Design the left side wall of a wafer-frame cassette, 3,000 a year. Datum: table and frame axis; x outward, y rearward, z up, in mm.

- Frames: 25, 276 across flats, 1.2 thick, sliding along y. Seats from z 12.5 at 6.35 pitch; groove floor x 138.8. At least 5 of support.
- Cross members end at x 131.2. Tray: floor top z 178, M3 threads at y ±52.75, z 181. Ties: M3 at y -30 and 124, z 4.2, with 3 mm holes 8 to each side.
- Stop strip: 18 x 8 x 160, centred at y 74.4, z 92.8; M4 threads at y 72.4, z 42.8 and 142.8.
- Rear sheet: face y 157, M3 screws at x 132, z 20 and 150.
- Stacking: next cassette rests at z 188; 5.5 x 3 pins at x 137, y 0.

The tray lifts it with 105 N. It must drain charge (10⁴ to 10⁹ Ω) and survive 60 °C washing.

Twenty-five accurate grooves and a dissipative surface point to a moulding in static-dissipative polycarbonate. The tool pulls across the wall, so the shelves need draft (0.5°) only over their 7.6 mm depth.

Shelves are 1.5 mm thick at the root, half the 3 mm skin, to limit sink. With 0.8 mm of play on each side, 6.0 mm of shelf stays under the frame at worst. The shelf ends are pointed to 0.3 mm along a 5 mm chamfer and guide a frame in.

Six channel ribs, 14 mm wide, stiffen the outside. The thick bands and the rear post are cored from outside.

Two lugs, 8 mm wide and 2.5 mm deep, hook over the tray's floor, so the lift doesn't hang on screws. Pegs of 2.8 mm enter the ties' holes. Cross-member screw holes are 5.1 mm, for steel sleeves that take the clamping force. The stop strip sits in an 18.6 mm gap through the shelves. The base has a 6.5 mm chamfered socket for the pin below.

The model, in FreeCAD:

```python
"""Left wall.

x is 0 at the groove floors, 138.8 from the frame axis; y and z are the brief's.
wall() counts x outward, and the result is mirrored, so that its outside faces -x.
"""

import FreeCAD as App
import Part
from FreeCAD import Vector
import math

FRAME_D = 296
FRAME_FLATS = 276
SLOTS, PITCH, SEAT_Z = 25, 6.35, 12.5  # the lowest frame lies at SEAT_Z
SHELF_T, GROOVE_DEPTH = 1.5, 7.6
SHELF_TIP, SHELF_LEAD = 0.3, 3  # the shelves are pointed square to the nose chamfer
FLOOR_X = FRAME_FLATS / 2 + 0.8
SLOTS_TOP = SEAT_Z + SLOTS * PITCH - SHELF_T
HEIGHT, FRONT, BACK = 188, -138, 157
SKIN, RIM, DRAFT = 3, 2.2, 0.5
CORNER_R, NOSE_CHAMFER = 2, 5
RIBS_Y, RIBS_H = [-125, -103, -66, -30, 10, 86], [5.5, 7, 8, 9, 10, 10]  # the ribs fall away toward the nose
RIB_W, RIB_WALL = 14, 2  # each rib is a channel
POST_Y, POST_IN, POST_OUT, POST_TOP = 137, 11, 13, 187
BOSS, BOSS_R = 10, 1.5
KEY_D = 2.8
KEY_H = 2.5
KEY_LEAD = 0.5
LUG_Y, LUG_W, LUG_T = 20, 8, 2.5  # the tray's floor lifts each wall by two lugs
PIN_X = -1.8
SOCKET_D, SOCKET_DEPTH, SOCKET_LEAD = 6.5, 9.5, 0.8  # takes the stacking pin of the cassette below
M4_CLEAR = 4.5
SLEEVE_HOLE = 5.1
SLEEVE_BOSS = 8.5
INSERT3_D = 4
INSERT3_DEPTH = 6
INSERT3_BOSS = 8
TRAY_W = 112
TRAY_H = 13
TRAY_T = 3
TRAY_RIM = 6.5
TRAY_Z = HEIGHT - TRAY_H
TRAY_SCREW_Y, TRAY_SCREW_Z = (TRAY_W - TRAY_RIM) / 2, 6  # tapped in the ends of the rims
TIE_Z = 4.2
TIES_Y = [RIBS_Y[3], 124]  # the front one has its screws inside a rib
TIE_KEY_Y = 8
STOP_W, STOP_T, STOP_L, STOP_BEVEL, STOP_ANGLE, STOP_SCREWS = 18, 8, 160, 2, 27, 100
STOP_PLAY, STOP_SCREW_Y = 0.3, -2  # the screws are off the middle, so that a strip fits only with its bevel forward
STOP_Y = (FRAME_D / 2 - (FLOOR_X - STOP_T + STOP_BEVEL) * math.cos(math.radians(STOP_ANGLE))) / math.sin(math.radians(STOP_ANGLE)) + STOP_W / 2
STOP_Z = SEAT_Z + STOP_PLAY + STOP_L / 2
RECESS_W, RECESS_TOP = STOP_W + 2 * STOP_PLAY, 180
COVER_Z = 85
COVER_SCREW_X = 132
COVER_SCREWS = 130
TIE_SCREWS_AT = [(y, TIE_Z) for y in TIES_Y]
TRAY_SCREWS_AT = [(s * TRAY_SCREW_Y, TRAY_Z + TRAY_SCREW_Z) for s in (-1, 1)]
LUGS_AT = [(s * LUG_Y, TRAY_Z + TRAY_T + LUG_W / 2) for s in (-1, 1)]
STOP_SCREWS_AT = [(STOP_Y + STOP_SCREW_Y, STOP_Z + s * STOP_SCREWS / 2) for s in (-1, 1)]
COVER_SCREWS_Z = [COVER_Z + s * COVER_SCREWS / 2 for s in (-1, 1)]


def drafted(x, depth, y0, y1, z0, z1, front=0, back=0, angle=DRAFT):
    """Extrudes a rectangle from the plane at x, with draft on all sides.

    front and back are the radii of its corners.
    """
    inset = abs(depth) * math.tan(math.radians(angle))
    corners, rounds = [], []
    for y, z, dy, dz, r in ((y0, z0, 1, 1, front), (y1, z0, -1, 1, back),
                            (y1, z1, -1, -1, back), (y0, z1, 1, -1, front)):
        if r:
            upright = Vector(x, y, z + dz * r), Vector(x + depth, y + dy * inset, z + dz * r)
            level = Vector(x, y + dy * r, z), Vector(x + depth, y + dy * r, z + dz * inset)
            corner = [upright, level] if dy == dz else [level, upright]
            axis = Vector(x, y + dy * r, z + dz * r)
            rounds.append([Part.makeLine(*corner[0]).revolve(axis, Vector(1, 0, 0), 90)])
        else:
            corner = [(Vector(x, y, z), Vector(x + depth, y + dy * inset, z + dz * inset))]
            rounds.append([])
        corners.append(corner)
    sides = []
    for rounded, corner, following in zip(rounds, corners, corners[1:] + corners[:1]):
        (a, b), (c, d) = corner[-1], following[0]
        sides += rounded + [Part.Face(Part.makePolygon([a, b, d, c, a]))]
    ends = []
    for end in (x, x + depth):
        edges = [e for side in sides for e in side.Edges if abs(e.CenterOfMass.x - end) < 1e-6]
        ends.append(Part.Face(Part.Wire(edges)))
    return Part.Solid(Part.Shell(sides + ends))


def gap(x, depth, y0, y1, z0, z1):
    """A gap between drafted sides, which widens away from the plane at x."""
    return drafted(x, depth, y0, y1, z0, z1, angle=-DRAFT)


def outline(x, depth, angle=DRAFT):
    """The whole side view of the wall as a block; the post is a little lower."""
    block = drafted(x, depth, FRONT, BACK, 0, HEIGHT, front=CORNER_R, angle=angle)
    return block.cut(drafted(x, depth, POST_Y, BACK + SKIN, POST_TOP, HEIGHT + SKIN, angle=-angle))


def wall():
    """A side wall with its shelves toward -x."""
    nose = App.Placement(Vector(-GROOVE_DEPTH, FRONT + NOSE_CHAMFER, 0),
                         App.Rotation(Vector(0, 0, 1), 45)).toMatrix()  # square to the chamfer
    reach = 2 * GROOVE_DEPTH
    low, high = -SKIN, HEIGHT + SKIN  # clear of the wall's edges
    before, behind = FRONT - SKIN, BACK + SKIN

    # top and bottom bands and shelves, with a gap for the stop strip
    gaps = [gap(0, -GROOVE_DEPTH, before, behind, SEAT_Z + i * PITCH, SEAT_Z + (i + 1) * PITCH - SHELF_T)
            for i in range(SLOTS)]
    gaps.append(gap(0, -GROOVE_DEPTH, STOP_Y - RECESS_W / 2, STOP_Y + RECESS_W / 2, SEAT_Z, RECESS_TOP))
    gaps.append(gap(0, -GROOVE_DEPTH, POST_Y + SKIN / 2, behind, low, high))
    part = outline(0, -GROOVE_DEPTH).cut(gaps)

    # nose chamfer, and a flared mouth for each slot
    cuts = [Part.makeBox(NOSE_CHAMFER, 2 * reach, HEIGHT, Vector(-NOSE_CHAMFER, -reach, 0))]
    flare = [(0, (PITCH - SHELF_TIP) / 2), (SHELF_LEAD, (PITCH - SHELF_T) / 2)]
    for i in range(SLOTS):
        z = SEAT_Z + i * PITCH + (PITCH - SHELF_T) / 2
        points = [Vector(u, -reach, z - h) for u, h in flare] + [Vector(u, -reach, z + h) for u, h in reversed(flare)]
        cuts.append(Part.Face(Part.makePolygon(points + points[:1])).extrude(Vector(0, 2 * reach, 0)))
    part = part.cut([c.transformed(nose) for c in cuts])

    # skin
    skin = outline(0, SKIN, angle=0)

    # outer rim, broken for the tie screws
    gaps = [gap(SKIN, RIM, FRONT + SKIN, POST_Y - SKIN, SKIN, HEIGHT - SKIN),
            gap(SKIN, RIM, FRONT + SKIN, BACK - SKIN, SKIN, POST_TOP - SKIN)]
    gaps += [gap(SKIN, RIM, y - BOSS / 2, y + BOSS / 2, z - BOSS / 2, z + BOSS / 2) for y, z in TIE_SCREWS_AT]
    rim = outline(SKIN, RIM).cut(gaps)

    # channel ribs, shut at the top
    ribs = []
    for y, height in zip(RIBS_Y, RIBS_H):
        rib = drafted(SKIN, height, y - RIB_W / 2, y + RIB_W / 2, 0, HEIGHT)
        channel = gap(SKIN, height, y - RIB_W / 2 + RIB_WALL, y + RIB_W / 2 - RIB_WALL, low, HEIGHT - SKIN)
        ribs.append(rib.cut(channel))
    part = part.fuse([skin, rim] + ribs).removeSplitter()

    # the bands are cored from outside, round the bosses and clear of the nose chamfer
    kept = [(POST_Y - SKIN, behind, POST_TOP - SKIN, high),
            (before, behind, SEAT_Z - RIB_WALL, SLOTS_TOP + SKIN),
            (STOP_Y - RECESS_W / 2 - SKIN, STOP_Y + RECESS_W / 2 + SKIN, SEAT_Z, RECESS_TOP + SKIN),
            (-BOSS / 2, BOSS / 2, low, SEAT_Z),
            (-INSERT3_BOSS / 2, INSERT3_BOSS / 2, HEIGHT - INSERT3_DEPTH - RIB_WALL, high)]
    for y in RIBS_Y:
        kept += [(y - RIB_W / 2, y - RIB_W / 2 + RIB_WALL, low, high),
                 (y + RIB_W / 2 - RIB_WALL, y + RIB_W / 2, low, high)]
    for places, width in (TIE_SCREWS_AT, BOSS), (TRAY_SCREWS_AT, SLEEVE_BOSS):
        kept += [(y - width / 2, y + width / 2, z - SLEEVE_BOSS / 2, z + SLEEVE_BOSS / 2) for y, z in places]
    core = drafted(SKIN, -GROOVE_DEPTH, FRONT + SKIN, POST_Y, SKIN, HEIGHT - SKIN)
    core = core.cut([gap(SKIN, -GROOVE_DEPTH, *sides) for sides in kept])
    clear = Part.makeBox(NOSE_CHAMFER + SKIN, 2 * reach, HEIGHT, Vector(-NOSE_CHAMFER, -reach, 0))
    part = part.cut(core.cut(clear.transformed(nose)))

    # rear post, hollow from outside, with two bosses for the cover
    part = part.fuse([drafted(x, depth, POST_Y, BACK, 0, POST_TOP)
                      for x, depth in ((0, -POST_IN), (SKIN, POST_OUT))]).removeSplitter()
    part = part.cut(drafted(SKIN + POST_OUT, -POST_OUT - POST_IN, POST_Y + SKIN, BACK - SKIN,
                            SKIN, POST_TOP - SKIN, CORNER_R, CORNER_R))
    y, half = BACK - BOSS / 2, INSERT3_BOSS / 2
    added = [drafted(-POST_IN, INSERT3_BOSS, y - half, y + half, z - half, z + half, BOSS_R, BOSS_R)
             for z in COVER_SCREWS_Z]

    # pegs for the ties, and cored lugs for the tray
    for y, z in TIE_SCREWS_AT:
        for s in (-1, 1):
            peg = Part.makeCylinder(KEY_D / 2, KEY_H, Vector(-GROOVE_DEPTH, y + s * TIE_KEY_Y, z), Vector(-1, 0, 0))
            tip = [e for e in peg.Edges if abs(e.CenterOfMass.x + GROOVE_DEPTH + KEY_H) < 0.01]
            added.append(peg.makeChamfer(KEY_LEAD, tip))
    half = LUG_W / 2
    added += [drafted(-GROOVE_DEPTH, -LUG_T, y - half, y + half, z - half, z + half, BOSS_R, BOSS_R)
              for y, z in LUGS_AT]
    part = part.fuse(added).removeSplitter()
    r, depth = LUG_W / 2 - RIB_WALL, GROOVE_DEPTH + LUG_T
    part = part.cut([Part.makeCone(r, r - depth * math.tan(math.radians(DRAFT)), depth,
                                   Vector(SKIN, y, z), Vector(-1, 0, 0)) for y, z in LUGS_AT])

    # holes
    holes = []
    for places, d in (TIE_SCREWS_AT + TRAY_SCREWS_AT, SLEEVE_HOLE), (STOP_SCREWS_AT, M4_CLEAR):
        holes += [Part.makeCylinder(d / 2, POST_IN + SKIN + POST_OUT, Vector(-POST_IN, y, z), Vector(1, 0, 0))
                  for y, z in places]
    holes.append(Part.makeCylinder(INSERT3_D / 2, INSERT3_DEPTH, Vector(PIN_X, 0, HEIGHT), Vector(0, 0, -1)))
    socket = Part.makeCylinder(SOCKET_D / 2, SOCKET_DEPTH, Vector(PIN_X, 0, 0))
    lead = Part.makeCone(SOCKET_D / 2 + SOCKET_LEAD, SOCKET_D / 2, SOCKET_LEAD, Vector(PIN_X, 0, 0))
    holes.append(socket.fuse(lead))
    holes += [Part.makeCylinder(INSERT3_D / 2, INSERT3_DEPTH, Vector(COVER_SCREW_X - FLOOR_X, BACK, z), Vector(0, -1, 0))
              for z in COVER_SCREWS_Z]
    return part.cut(holes).removeSplitter()


result = wall().mirror(Vector(0, 0, 0), Vector(1, 0, 0))
Part.show(result)
```
